The back of a vacuum oven's door needs a plate that closes a pan 435.2 mm wide and 424 mm high, centred 5 mm above the chamber's axis, and carries about 4 kg of sprung glass and its shroud. From that axis, 3.5 mm screws into the pan's lips lie 190.1 mm to each side (144 mm below, 154 above) and 100 mm to each side (179.5 below, 189.5 above); the shroud, 280 mm square outside with 1.21 mm walls, stands on the rear face, a plate 276 mm wide and 316 mm high on the front face pulls forward with the springs' 107 N, and a latch keeper 56 mm high and 2.7 mm thick enters 161 mm to the left. A rubber seal round the edge shuts off the space behind, so warm air, and nitrogen that escapes past the glass when a gas line is left open, must leave through this part into the vented door; 600 a year.

Everything fixed to the liner sits on a flat face, so it stays a flat sheet: 1.21 mm mild steel, laser-cut and powder coated after the shroud and four studs are welded on.

The springs pull it forward onto the pan's lips, so the eight screws don't carry that load. Their holes are 4.5 mm.

The middle is cut out 277.6 mm square, the shroud's inside width, so the shroud's walls stand right along the edge and are welded there. The spring plate is taller than the opening and overlaps it by 19 mm above and below, where the studs go.

Ten slots of 76 x 6.35 mm let warm air and escaping nitrogen into the door. They are high up, where warm air gathers: six above the glass and two at each side. The lowest row starts 0.8 mm above the spring plate, so none is covered.

The keeper enters an opening 34 x 64 mm, with 4 mm to spare above and below. The outline is 0.6 mm inside the pan's all round, and its edges are brushed.

The part in build123d (millimetres):

```python
"""Door liner.

The origin is on the chamber's axis, in the liner's front face; x points to the left as one faces the oven, y up and z to the rear.
"""

from build123d import *

SIDES = (-1, 1)
SHEET = 1.21
EDGE_BREAK = 0.3  # brushed onto the cut edges that a hand meets, on panels too large to tumble
TAPPING_CLEAR = 4.5
BASE_W = 432
TOP_Z, AXIS_Z = 602, 385
LAP_GAP = 0.4  # between the oven's base and the cabinet's wall at each side; the door is as wide as the cabinet
FRAME_W = BASE_W + 2 * LAP_GAP
COVER_W = FRAME_W + 2 * SHEET
KEEPER_Y = 161
DOOR_Z = 178
DOOR_H = TOP_Z - DOOR_Z
DOOR_MID = (TOP_Z + DOOR_Z) / 2 - AXIS_Z
LINER_INSET = 0.6
LINER_SLOT, LINER_SLOT_PITCH, LINER_SLOT_ROWS = (76, 6.35), 102, (162, 175)
SEAL_SCREW_INSET, SEAL_SCREW_SPAN = 27.5, 298
TAB_SCREW_SPAN = 200  # at top and bottom the screws stand closer, as the brake's punch leaves only short tabs for them
BOX = 280
LATCH_OPENING = (34, 64)


def corners(wide, high):
    return [(a * wide / 2, b * high / 2) for a in SIDES for b in SIDES]


def cut_edges(part, t):
    """Where the sheet's cut faces meet its two sides, but for edges no longer than four thicknesses.
    The shroud's opening and the screws' holes are drawn after these edges are broken, and so stay square."""
    cut = part.faces().filter_by(lambda face: 2 * face.area < t * face.outer_wire().length)
    return cut.edges().filter_by(lambda edge: edge.length > 4 * t)


SEAL_SCREWS = [(u, v + DOOR_MID) for u, v in corners(COVER_W - 2 * SEAL_SCREW_INSET, SEAL_SCREW_SPAN) + corners(TAB_SCREW_SPAN, DOOR_H - 2 * SEAL_SCREW_INSET)]
brushed = True

with BuildPart() as part:
    with BuildSketch():
        with Locations((0, DOOR_MID)):
            RectangleRounded(COVER_W - 2 * LINER_INSET, DOOR_H - 2 * LINER_INSET, 2)
        for row in LINER_SLOT_ROWS:
            with Locations((0, row)), GridLocations(LINER_SLOT_PITCH, 0, 3, 1):
                SlotOverall(*LINER_SLOT, mode=Mode.SUBTRACT)
            with Locations((0, LINER_SLOT_PITCH)), GridLocations(2 * row, 0, 2, 1):
                SlotOverall(*LINER_SLOT, rotation=90, mode=Mode.SUBTRACT)
        with Locations((KEEPER_Y, 0)):
            RectangleRounded(*LATCH_OPENING, 2, mode=Mode.SUBTRACT)
    extrude(amount=SHEET)
    if brushed:
        chamfer(cut_edges(part, SHEET), EDGE_BREAK)
    with BuildSketch():  # the shroud is welded on this edge
        RectangleRounded(BOX - 2 * SHEET, BOX - 2 * SHEET, 1)
    extrude(amount=SHEET, mode=Mode.SUBTRACT)
    with Locations(SEAL_SCREWS):
        Hole(TAPPING_CLEAR / 2)

result = part.part
```
